- Two of these carry the sliding carriage of a hand-operated potato cutter, and their front ends hold its removable blade set. 8,000 a year.
- Datum x = 0: inner face of the rear support, which is 14 mm thick with an 8.1 mm hole. The rod is clamped here by an M8 nut (6.8 mm) on a 1.6 mm washer.
- Front support: x 217 to 231, bore 12.8 mm. The rod goes in from this end.
- Carriage bushings, bore 12.8 mm, run between the supports.
- The blade set sits against x 231: a 12.7 mm thick holder with a 10 mm hole that must be centred, then a 5 mm cover with a 6.6 mm hole, then an M6 wing nut.
- Fitted with the cover toward the frame, the set must not be fixable.
- Loads: 630 N pull from the nut, and 150 N sideways at mid-span.
- Potato juice and daily washing.

The bushings set the diameter: 12.7 mm ground bar, used as it comes, so only the ends are turned. Stainless 303 machines well and stands the washing. At mid-span 150 N gives 150 × 217 / 4 = 8.1 N·m, or 40 MPa, and bends the rod by 0.13 mm.

At the rear the bar steps down to M8, with a 2 mm relief so that the shoulder sits flat on the support.

At the front a 9.9 mm pilot runs from x 230 to 241 and centres the holder. It begins 1 mm inside the support, so the larger diameter cannot hold the blade set off its seat. An M6 thread follows to x 256 and sees 630 / 20 = 31 MPa.

The pilot also guards against a reversed set. The cover's 6.6 mm hole stops at x 241, which puts the outer face at 258.7, beyond the end of the thread.

Two flats, 8 mm across, are milled on the pilot for a spanner, clear of the running surface.

CAD program (CadQuery, mm):

```python
"""Guide rod. z is the product's x. M8 at the rear; at the front a pilot with two flats, then an M6 stud."""

import cadquery as cq

SPAN = 217  # between the rod bosses; x = 0 is the rear bosses' inner face
UPRIGHT_T = 14
SEAT_X = SPAN + UPRIGHT_T
ROD_D, ROD_PLAY = 12.7, 0.1  # 1/2 inch ground bar
ROD_THREAD, ROD_TAIL = 8, 10.5
RELIEF_D, RELIEF_W = 7.4, 2
PILOT_D, PILOT_X = 10, (SEAT_X - 1, SEAT_X + 10)  # centres the blade set, and holds a reversed one off the threads
FLATS_AF, FLATS_L, FLATS_R = 8, 10, 3  # on the pilot, for the spanner that holds the rod
STUD_THREAD, STUD_L = 6, 25  # the rod's front end carries the blade set

r, t, p, s, neck = ROD_D / 2, ROD_THREAD / 2, (PILOT_D - ROD_PLAY) / 2, STUD_THREAD / 2, RELIEF_D / 2
rear, tip = -UPRIGHT_T - ROD_TAIL, SEAT_X + STUD_L

rod = (
    cq.Workplane("XZ")
    .polyline([
        (0, rear), (t - 1, rear), (t, rear + 1), (t, -RELIEF_W), (neck, -RELIEF_W), (neck, 0), (r - 0.3, 0), (r, 0.3),
        (r, PILOT_X[0] - 0.3), (r - 0.3, PILOT_X[0]), (p, PILOT_X[0]), (p, PILOT_X[1] - 0.8), (p - 0.8, PILOT_X[1]),
        (s, PILOT_X[1]), (s, tip - 1), (s - 1, tip), (0, tip),
    ])
    .close()
    .revolve(360, (0, 0, 0), (0, 1, 0))
)

flat_x = FLATS_AF / 2 + FLATS_R
flats = (
    cq.Workplane("XZ", origin=(0, 0, PILOT_X[1]))
    .pushPoints([(-flat_x, 0), (flat_x, 0)])
    .slot2D(2 * FLATS_L, 2 * FLATS_R, 90)
    .extrude(ROD_D, both=True)
)

result = rod.cut(flats)
```
